- Needed: 48 a year, two for each jaw crusher.
- Job: keep an outlet-setting screw from creeping round while the machine shakes at 221 rpm. It does so by clamping a collar that is pinned to the screw. Fitters slacken it by hand before each change of setting.
- Datum: the inner face of the block that carries the screw. All parts below share the screw's axis.
- Collar: 60 mm in diameter, its top at 36 mm.
- Block: a round recess of 105 mm with its floor at 35 mm. Two M10 threads in that floor stand 82 mm apart, one on either side of the axis.
- Screw: a hexagon 30 mm across flats ends at 58 mm. A socket must get down over it with this part in place.
- Above: a flat cover lies on the block at 60 mm.

The collar stands 1 mm above the floor of the recess. A flat ring laid on it therefore never touches that floor, and all the pull of the two M10 screws goes into clamping the collar.

The bore is 46 mm. It overlaps the 60 mm collar by 7 mm all round, and leaves 5.7 mm outside the hexagon's corners for the wall of a socket. The outside of 104 mm drops into the 105 mm recess.

The height is tight. From 36 mm, a ring of 12 mm and a screw head of 10 mm come to 58 mm, which is 2 mm under the cover.

A flat ring with two holes needs no turning, so I have it laser-cut from 12 mm S355. The holes are drilled to 11 mm, the edges tumbled because hands meet them at every setting, and the ring is phosphated.

The part in OpenSCAD (millimetres):

```openscad
// Lock ring. Clamps the collar down in the block that carries the screw, so that the setting stays.
// Its underside is z = 0 here, and lies on the collar, 36 mm from the block's inner face.

$fn = 180;

LOCK_RING = [46, 104, 12];  // bore, outside, thick
LOCK_SCREWS = [[0, -41], [0, 41]];
LOCK_HOLE = 11;
eps = 0.01;

module drill(points, d, depth) {
    for (point = points)
        translate([point.x, point.y, -eps])
            cylinder(d = d, h = depth + 2 * eps);
}

// The flat ring, without its screw holes.
module make_ring(bore, outside, thick) {
    difference() {
        cylinder(d = outside, h = thick);
        translate([0, 0, -eps])
            cylinder(d = bore, h = thick + 2 * eps);
    }
}

difference() {
    make_ring(LOCK_RING[0], LOCK_RING[1], LOCK_RING[2]);
    drill(LOCK_SCREWS, LOCK_HOLE, LOCK_RING[2]);
}
```
